The tail plugs into the rear ends of both booms and comes off for transport. At each boom we need a way to grip it that one person can release with one key.

A carbon tail tube, 30 mm in diameter, slides into an aluminium sleeve with 34 mm outside diameter and 1.9 mm wall. The sleeve's last 45 mm has a slot 3.2 mm wide on its underside. Measured from the sleeve's end, 65 mm of its outside is free before the next part.

Half the tail weighs 1 kg. At 3.8 g it pulls on the tube with about 40 N, and the motors add vibration. The joint is out in the rain. 120 a year.

A screw straight through the carbon tube would crush it and weaken it, so I squeeze the slotted sleeve evenly with a split collar. It is milled and bored from 6061, slit, and anodised against the rain.

The bore is 34.04 mm, a close sliding fit on the sleeve. The ring is 43 mm outside, which leaves a wall of about 4.5 mm that still flexes. It is 25.4 mm long and lies wholly over the 45 mm slot. A 1.6 mm slit runs through one ear, 14 mm wide, which points down in line with the sleeve's slot.

One M4 screw crosses the ear 30 mm from the axis, free in one half and threaded in the other. With 1 kN in the screw and friction of 0.15, the grip is about 2π × 0.15 × 1 kN = 0.9 kN before losses, against a 40 N pull. Fillets of 10 mm join ear and ring.

CAD program (OpenSCAD, mm):

```openscad
// Tail clamp. A slit collar round Z, which the screw along X draws shut on the sleeve's slit end.

$fn = 96;

CLEAR_M4 = 4.5;  // ISO 273 medium
SPAR_D = 34;
SLEEVE_SLIT = 1.6;

d = 43;
length = 25.4;
width = 14;
reach = 35;
screw = 30;

eps = 0.01;

// A ring of diameter d with a table or ear of that width, which reaches so far along +Y.
module ring_outline(d, width, reach) {
    offset(r = -10) offset(delta = 10) {
        circle(d = d);
        translate([-width / 2, 0]) square([width, reach]);
    }
}

difference() {
    linear_extrude(length) ring_outline(d, width, reach);

    translate([0, 0, -eps]) cylinder(r = SPAR_D / 2 + 0.02, h = length + 2 * eps);

    translate([-SLEEVE_SLIT / 2, 0, -eps]) cube([SLEEVE_SLIT, 50, length + 2 * eps]);

    translate([0, screw, length / 2]) {
        rotate([0, 90, 0]) cylinder(d = CLEAR_M4, h = 20);
        rotate([0, -90, 0]) cylinder(d = 4, h = 20);
    }
}
```
